A glass lifter tilts its pane by hand about a cross pin. Two steel side plates turn on that pin between two outer cheeks, and each side plate needs a bearing.

Requirements, measured from the side plate's outer face:
- The pin is 13.91 mm in diameter, greased, and held in the cheeks.
- The side plate is 7.94 mm thick, with an 18 mm bore that has 0.5 mm lead-ins.
- The cheek's inner face stands 3.66 mm outside the side plate. The two must not rub.
- Nothing may stand proud of the side plate's inner face.
- Load: up to 5 kN radially on one bearing when the pane hangs to one side, through 90 degrees of slow movement, many times a day.
- Rain and site dust; long gaps between greasings.
- 600 a year.

Slow swings under load and little grease call for a plain bearing. I turn it from phosphor bronze. At 5 kN on a bore 14 mm wide and about 10 mm long the pressure is 36 MPa, which suits bronze at this speed.

The seat is 18.05 mm, a press fit in the 18 mm bore, with a chamfer to start it. Pressing closes the bore by about 0.04 mm, so I turn it to 14.0 mm and keep 0.05 mm of running clearance on the pin. The seat is 7.64 mm long and ends 0.3 mm short of the plate's inner face.

A collar 24 mm across and 3.2 mm thick fills most of the gap to the cheek. It leaves 0.46 mm, so bronze meets steel before the two plates can touch. It also stops the bush at the right depth when it is pressed in, and lengthens the bearing.

CAD program (build123d, mm):

```python
"""Tilt bush. z runs outward from the bush's inner end; the side plate's outer face lies at z = 7.64."""

from build123d import *

T_PLATE = 7.94
PIVOT_D = 14
TILT_BUSH = (18, 24, 3.2)


def turned(profile):
    """A solid of revolution about z from (radius, z) corners."""
    with BuildPart() as part:
        with BuildSketch(Plane.XZ):
            with BuildLine():
                Polyline(*profile, close=True)
            make_face()
        revolve(axis=Axis.Z)
    return part.part


PRESS = 0.05


def bush(inside, seat, collar, seat_length, length):
    i, s, c = inside / 2, (seat + PRESS) / 2, collar / 2
    return turned([(i + 0.4, 0), (s - 0.4, 0), (s, 0.8), (s, seat_length), (c, seat_length), (c, length - 0.3), (c - 0.3, length), (i + 0.4, length), (i, length - 0.4), (i, 0.4)])


result = bush(PIVOT_D, *TILT_BUSH[:2], T_PLATE - 0.3, T_PLATE - 0.3 + TILT_BUSH[2])
```
